This is the base of an indoor picking robot of 170 kg gross; its underside lies 122 mm above the floor. From the drive axle's middle (x sideways, y rearward, mm), it carries casters below at (±94, −203), on four M6 45 apart, and pivot blocks at x ±139.8 and ±213.2, y 150, each with a 6 mm dowel between two M6 34 apart. Each pair of blocks brings 650 N.

Above stand ten posts with 12 mm spigots at (±52, −214), (±52, −166), (±222, −100), (±160, 183) and (±162, 105); the first four push and pull with 2.3 kN. Webs with 20 mm tabs stand at x ±103.5, y −140 and 40 (3 thick), and at (±52, −190) (5 thick). A 60 mm fan at (0, 224) and switchgear are screwed on. Four M5 spacers at (±90, 89) and (±44, 227) carry the electronics, and two M4 screws at (±26, −268) the charge port. The motors' cables come up through 28 mm holes at (±38, 97). The skirt hangs by blocks on nine M5 screws from below: one at (0, −260.9), the others 278.7 from the middle, at ±41, ±63, ±117 and ±152° from the front.

Drive wheels, 150 x 50, turn at x ±230, rise 8 and come off outwards. The skirt leaves a radius of 295, and 284 at four flats. Fifty a year.

Nearly everything on the robot is located here, so I want one flat part: 5 mm S355, with outline, slots and plain holes laser-cut in a single setting. At that thickness M4 and M5 threads go straight into the plate, and the M6 points get 8.7 mm holes for clinch nuts.

The slots are 0.6 mm wider than the webs' tabs and the post holes 0.3 mm wider than the spigots, so the frame sets itself up for welding. The dowel holes are reamed only afterwards, because welding pulls the plate.

The wheel bays start at x 201, 4 mm inside the tyre, and are open to the outside so that a wheel slides off. They are 140 mm long: a tyre raised by 8 mm is 128 mm long at the plate's underside, and the rest is room for its swing. Under the fan I cut five 7 mm slots rather than one round hole, to keep fingers out. The outline, 290 mm in radius with flats at 276, stays clear of the skirt.

CAD program (CadQuery, mm):

```python
"""Chassis plate."""

import math
import cadquery as cq

WALL, DRAFT = 3, 3
GLUE = 0.15  # bond line
SKIRT_LOW = 35
SKIRT_R = 311
SKIRT_FLAT = 293
BLOCK_H = 40
BLOCK_REACH = 26
BLOCK_FACE = 23
FRONT_BLOCKS, REAR_BLOCKS = [0, 41, -41, 63, -63], [117, -117, 152, -152]  # angles of the skirt's blocks, clear of the casters' swing
CHASSIS_Z, CHASSIS_T, CHASSIS_R, CHASSIS_FLAT = 122, 5, 290, 276
FRAME_T, TAB_W, TAB_PLAY = 3, 20, 0.6
WEB_X = 102
WEB_TABS = (-140, 40)
WHEEL_BAY_X, WHEEL_BAY_L = 201, 140  # open to the outside: with the skirt off, a wheel slides off its axle
POST_SPIGOT_D = 12
MAST_POSTS, RIM_POSTS, HATCH_POST = [(52, -214), (52, -166)], [(222, -100), (160, 183)], (162, 105)
MOTOR_HOLE_Y, MOTOR_HOLE_D = 97, 28
GEARBOX_X = 190
MOTOR_PLUG_Z = -152
PIVOT_Y = 150
PIVOT_END_PLAY = 0.2
PIVOT_SHOULDERS = (-40, 13)
BUSH_FLANGE = (24, 2)
PIVOT_BLOCK = (50, 16)
PIVOT_BOLT_X = 17
DOWEL = (6, 14, 4)  # diameter, length, and how far it stands out
FRONT_CASTER_AT = (94, -203)
REAR_CASTER_AT = (70, 221)
CASTER_HOLES = 45
SHELF_FEET = [(90, 89), (44, 227)]
CAGE = (11, 11, 8)
MOTOR_SOCKET = (30, 14, 8)
DRIVER_AT = (92, 165)
DRIVER = ((72, 98, 34), [(x, y) for x in (-22, 22) for y in (-54, 54)],
          {"motor": (0, -6, MOTOR_SOCKET), "encoder": (0, -32), "plus": (-26, 12, CAGE), "minus": (26, 12, CAGE), "can": (-26, 40), "link": (26, 40),
           "safe": (0, 40), "release": (-9, 25), "release link": (9, 25), "speed": (26, -20)})
DIODE_AT, DIODE = (-171, -104), ((50, 34, 18), [(-30, 0), (30, 0)], {"in": (12, 0, CAGE), "out": (-12, 0, CAGE)})
CONVERTER_AT, CONVERTER = (26, 154), ((46, 56, 24), [(0, -33), (0, 33)], {"in": (0, -16), "minus": (-14, -16), "out": (-11, 18), "second out": (11, 18)})
FAN_AT = (0, 224)
FAN_HOLES = 50
FAN_BORE = 57
GRILLE_SLOT = 7
GRILLE_PITCH = 11
PORT_SCREW = (26, 8)
CLINCH = {3: (4.2, 6.3, 1.5), 4: (5.4, 7.9, 2), 6: (8.7, 11, 4)}


def tan(degrees):
    return math.tan(math.radians(degrees))


def both(points):
    """Each point and its mirror image across the robot's middle."""
    return [(side * x, *rest) for x, *rest in points for side in (1, -1)]


def plan(radius, flat):
    """The base's outline: a circle with four flats."""
    square = cq.Workplane("XY").rect(2 * flat, 2 * flat).extrude(CHASSIS_T)
    return cq.Workplane("XY").circle(radius).extrude(CHASSIS_T).intersect(square)


def polar(radius, degrees):
    """A point at an angle from the robot's front."""
    return radius * math.sin(math.radians(degrees)), -radius * math.cos(math.radians(degrees))


def corners(width, depth=None):
    return [(x * width / 2, y * (depth or width) / 2) for y in (1, -1) for x in (1, -1)]


def shifted(points, by):
    return [(x + by[0], y + by[1]) for x, y in points]


BLOCK_MIDDLE = BLOCK_H - BLOCK_FACE / 2  # from a block's seat to the middle of its bonded face
SKIRT_BLOCK_R = SKIRT_R - (CHASSIS_Z - BLOCK_MIDDLE - SKIRT_LOW) * tan(DRAFT) - WALL - BLOCK_REACH - 1.5 * GLUE
SKIRT_BLOCKS = FRONT_BLOCKS + REAR_BLOCKS
SKIRT_SCREWS = [polar(SKIRT_BLOCK_R if angle else SKIRT_BLOCK_R - SKIRT_R + SKIRT_FLAT + GLUE, angle) for angle in SKIRT_BLOCKS]  # the first is behind the flat
CASTERS = both([FRONT_CASTER_AT, REAR_CASTER_AT])
CASTER_BOLTS = [p for caster in CASTERS[:2] for p in shifted(corners(CASTER_HOLES), caster)]
BUSH_SEATS = [(z + way * (PIVOT_END_PLAY + BUSH_FLANGE[1]), way) for z, way in zip(PIVOT_SHOULDERS, (-1, 1))]  # along the pivot; the way into the block
DOWELS = both([(GEARBOX_X + z + way * PIVOT_BLOCK[1] / 2, PIVOT_Y) for z, way in BUSH_SEATS])
PIVOT_BOLTS = [(x, y + way * PIVOT_BOLT_X) for x, y in DOWELS for way in (1, -1)]
HATCH_POSTS = both([HATCH_POST])
FRAME_POSTS = both(MAST_POSTS + RIM_POSTS) + HATCH_POSTS
POST_WEBS = both([(MAST_POSTS[0][0], (MAST_POSTS[0][1] + MAST_POSTS[1][1]) / 2)])
MOTOR_HOLES = both([(GEARBOX_X + MOTOR_PLUG_Z, MOTOR_HOLE_Y)])
DRIVERS, CONVERTERS = both([DRIVER_AT]), both([CONVERTER_AT])
GEAR_SCREWS = [p for unit, places in ((DRIVER, DRIVERS), (CONVERTER, CONVERTERS), (DIODE, [DIODE_AT])) for at in places for p in shifted(unit[1], at)]
FAN_SCREWS = shifted(corners(FAN_HOLES), FAN_AT)
PORT_SCREWS = shifted(both([PORT_SCREW]), (0, -CHASSIS_FLAT))
CHASSIS_THREADS = {5: SKIRT_SCREWS + both(SHELF_FEET), 4: GEAR_SCREWS + FAN_SCREWS + PORT_SCREWS}


def fan_grille():
    """Slots too narrow for a finger."""
    grille = cq.Workplane("XY")
    for y in (GRILLE_PITCH * k for k in range(-2, 3)):
        grille = grille.pushPoints([(0, y)]).slot2D(2 * math.sqrt((FAN_BORE / 2) ** 2 - y**2), GRILLE_SLOT)
    return grille.extrude(CHASSIS_T)


wheel_bays = (
    cq.Workplane("XY")
    .pushPoints(both([(WHEEL_BAY_X + CHASSIS_R / 2, 0)]))
    .rect(CHASSIS_R, WHEEL_BAY_L)
    .extrude(CHASSIS_T)
    .edges("|Z")
    .fillet(4)
)
plate = plan(CHASSIS_R, CHASSIS_FLAT).cut(wheel_bays)
for t, points in ((FRAME_T, both([(WEB_X + FRAME_T / 2, y) for y in WEB_TABS])), (CHASSIS_T, POST_WEBS)):
    plate = plate.cut(cq.Workplane("XY").pushPoints(points).rect(t + TAB_PLAY, TAB_W + TAB_PLAY).extrude(CHASSIS_T))
plate = plate.cut(fan_grille().translate((*FAN_AT, 0)))
for d, points in ((POST_SPIGOT_D + TAB_PLAY / 2, FRAME_POSTS), (DOWEL[0], DOWELS), (CLINCH[6][0], CASTER_BOLTS + PIVOT_BOLTS),
                  (MOTOR_HOLE_D, MOTOR_HOLES), *CHASSIS_THREADS.items()):
    plate = plate.cut(cq.Workplane("XY").pushPoints(points).circle(d / 2).extrude(CHASSIS_T))

result = plate
```
